Half of a removable pump cassette holds the outlet ends of eight stretched tubes and is autoclaved at 121 °C. From the rotor's axis (x away from the rotor, y to the rear, z up), it slides between cheeks 90 mm apart into slots 6 mm deep and 4 mm high, at z -11.85, which end at x 46. A ball stands 1 mm out of the rear slot's floor at x 52.5.

The 2.3 mm tubes arrive at that height at y ±7, 15, 23 and 31. Each carries a rubber block, 4 mm long, 6 wide and 3.8 high, to be held near x 46; together they pull up to 26 N toward the rotor. Two 0.8 mm wires with crimped ends hook in at y ±41.4. Eight polypropylene nozzles, 3.58 mm in diameter at 9 mm pitch, hang at x 73.5 from a band 7 x 71 mm, reach 6.5 mm below it and must stay free underneath. A screwed lid closes the top below z 0. Make 1,000 a year.

Steam and a steady pull rule out soft plastics, so this is an open box moulded in PP-GF30, 37 x 89.4 x 22.5 mm with 1.5 mm walls. Its hollow is rounded 0.75 mm at the floor.

The tubes drop into notches 2.7 mm wide. The 6 mm rubber blocks can't follow and bear on the wall toward the rotor; a cross rib behind them keeps them in place. The notches flare 3.5° a side so that the mould's faces can shut off.

Ears 13 x 3.8 mm carry the pull to the slot ends. Their corners are bevelled at 30° to push the ball aside, and a notch in the rear ear receives it.

The nozzle band grows about 0.3 mm more than the housing over its half length at 121 °C. Only the two middle nozzles are therefore pressed, into 3.5 mm holes. The other six stand in slots 4.5 mm long. Four bosses take the lid's screws.

The model, in FreeCAD:

```python
"""Lower housing."""

import FreeCAD as App
import Part
from FreeCAD import Vector
from math import radians, sin, tan

SHUT_OFF = 3.5  # the lean of edges that a mould's parting climbs
TIP_X = -16.5
PUMP = Vector(-90, -88, 168)
NEEDLE_D = 2
NEEDLE_R = 11
BORE, TUBE_D, PITCH = 1.3, 2.3, 9
TIPS = [PITCH * (k - 3.5) for k in range(8)]
CHANNELS = sorted(side * (7 + 8 * k) for side in (-1, 1) for k in range(4))  # four tubes in each bay of the rotor
WRAP_R = NEEDLE_R + NEEDLE_D / 2 + TUBE_D / 2 - BORE  # from the rotor's axis to the middle of a round tube, whose outside is level with that of a tube pinched flat on a needle
CASE_Y, CASE_WALL, EAR_T = 44.7, 1.5, 3.8
LOWER = (44, 81, -25, -2.5)
LOWER_EAR = 46
EAR_L = 13
EAR_Y = 50.7
NOZZLE_X = TIP_X - PUMP.x
LOWER_SCREWS = [(x, y) for x in (57, 74) for y in (-41.6, 41.6)]
LIMIT_WIRES = (-41.4, 41.4)


def shape(*corners):
    """A closed wire through corners (x, y) or (x, y, radius)."""
    points = [Vector(c[0], c[1], 0) for c in corners]
    bends = []
    for i, c in enumerate(corners):
        p = points[i]
        r = c[2] if len(c) > 2 else 0
        if not r:
            bends.append((p,))
            continue
        back = points[i - 1] - p
        ahead = points[(i + 1) % len(points)] - p
        back.normalize()
        ahead.normalize()
        half = back.getAngle(ahead) / 2
        inward = back + ahead
        inward.normalize()
        run = r / tan(half)
        bends.append((p + back * run, p + inward * (r / sin(half) - r), p + ahead * run))
    edges = []
    for i, bend in enumerate(bends):
        if len(bend) == 3:
            edges.append(Part.Arc(*bend).toShape())
        start, end = bend[-1], bends[(i + 1) % len(bends)][0]
        if (end - start).Length > 1e-6:
            edges.append(Part.LineSegment(start, end).toShape())
    return Part.Wire(edges)


def rect(x0, x1, y0, y1, r=0):
    return shape((x0, y0, r), (x1, y0, r), (x1, y1, r), (x0, y1, r))


def slot(x, y, length, width):
    """A round-ended slot, centred on (x, y), with its overall sizes along x and y."""
    return rect(x - length / 2, x + length / 2, y - width / 2, y + width / 2, min(length, width) / 2)


def raise_z(wire, z0, z1):
    """Extrudes a plan from z0 to z1."""
    return Part.Face(wire.translated(Vector(0, 0, z0))).extrude(Vector(0, 0, z1 - z0))


def push_y(wire, y0, y1):
    """Extrudes a front view (x, z) from y0 to y1."""
    face = Part.Face(wire)
    face.Placement = App.Placement(Vector(0, y0, 0), App.Rotation(Vector(1, 0, 0), 90))
    return face.extrude(Vector(0, y1 - y0, 0))


def push_x(wire, x0, x1):
    """Extrudes a side view (y, z) from x0 to x1."""
    face = Part.Face(wire)
    face.Placement = App.Placement(Vector(x0, 0, 0), App.Rotation(Vector(1, 1, 1), 120))
    return face.extrude(Vector(x1 - x0, 0, 0))


def drafted_box(x0, x1, y, r, z0, z1, draft):
    """A box with round corners, from -y to y, that narrows on the way from z0 to z1."""
    d = abs(z1 - z0) * tan(radians(draft))
    start = rect(x0, x1, -y, y, r).translated(Vector(0, 0, z0))
    end = rect(x0 + d, x1 - d, -y + d, y - d, r - d).translated(Vector(0, 0, z1))
    return Part.makeLoft([start, end], True, True)


def case_room(x0, x1, rim, floor):
    """A housing's hollow on one side of its rib, rounded with half the wall."""
    room = drafted_box(x0, x1, CASE_Y - CASE_WALL, 1.1, rim, floor, 0.6)
    edges = [e for e in room.Edges if all(abs(v.Z - floor) < 1e-4 for v in e.Vertexes)]
    return room.makeFillet(CASE_WALL / 2, edges)


def notches(places, width, rim, bottom, length=4):
    """The rooms of flared notches across walls that run along y, from the rim down to a round bottom."""
    top = rim + 1
    flare = (top - bottom) * tan(radians(SHUT_OFF))
    r = width / 2 - 0.1
    rooms = []
    for x, y in places:
        section = shape(
            (y - width / 2, bottom, r),
            (y + width / 2, bottom, r),
            (y + width / 2 + flare, top),
            (y - width / 2 - flare, top),
        )
        rooms.append(push_x(section, x - length / 2, x + length / 2))
    return rooms


left, right, floor, rim = LOWER
rib_x = left + 7.6
ear_z = -WRAP_R

# An open box with two ears for the pump's slots, a cross rib, and bosses for the lid.
housing = drafted_box(left, right, CASE_Y, 2.5, rim, floor, 0.6)
for x0, x1 in ((left + CASE_WALL, rib_x - CASE_WALL), (rib_x, right - CASE_WALL)):
    housing = housing.cut(case_room(x0, x1, rim, floor + CASE_WALL))

added = []
for side in (-1, 1):
    section = slot(LOWER_EAR + EAR_L / 2, ear_z, EAR_L, EAR_T)
    added.append(push_y(section, side * (CASE_Y - 1), side * EAR_Y))
boss_h = rim - (floor + 1)
for x, y in LOWER_SCREWS:
    added.append(Part.makeCone(4.5 / 2, 4.5 / 2 + boss_h * tan(radians(0.5)), boss_h, Vector(x, y, rim), Vector(0, 0, -1)))
housing = housing.multiFuse(added).removeSplitter()

cuts = []
for x, side, depth in ((LOWER_EAR, -1, 1.2), (LOWER_EAR, 1, 1.2), (LOWER_EAR + EAR_L / 2, 1, 0.95)):  # lead-ins, and the notch for the ball catch, all at 30 degrees
    run = depth / tan(radians(30))
    plan = shape((x - run, side * EAR_Y), (x, side * (EAR_Y - depth)), (x + run, side * EAR_Y))
    cuts.append(raise_z(plan, ear_z - 2, ear_z + 2))
for x, y in LOWER_SCREWS:
    cuts.append(Part.makeCylinder(1.8 / 2, 7.2, Vector(x, y, rim), Vector(0, 0, -1)))

cuts += notches([(left + 4, y) for y in CHANNELS], 2.7, rim, -WRAP_R - 1.35, 10)
cuts += notches([(left + 1, y) for y in LIMIT_WIRES], 1, rim, -WRAP_R - 0.5)

for y in TIPS[3:5]:
    cuts.append(Part.makeCylinder(3.5 / 2, CASE_WALL, Vector(NOZZLE_X, y, floor)))
for y in TIPS[:3] + TIPS[5:]:  # slots let the tip band grow in the autoclave
    cuts.append(raise_z(slot(NOZZLE_X, y, 3.6, 4.5), floor, floor + CASE_WALL))

result = housing.cut(cuts).removeSplitter()
Part.show(result)
```
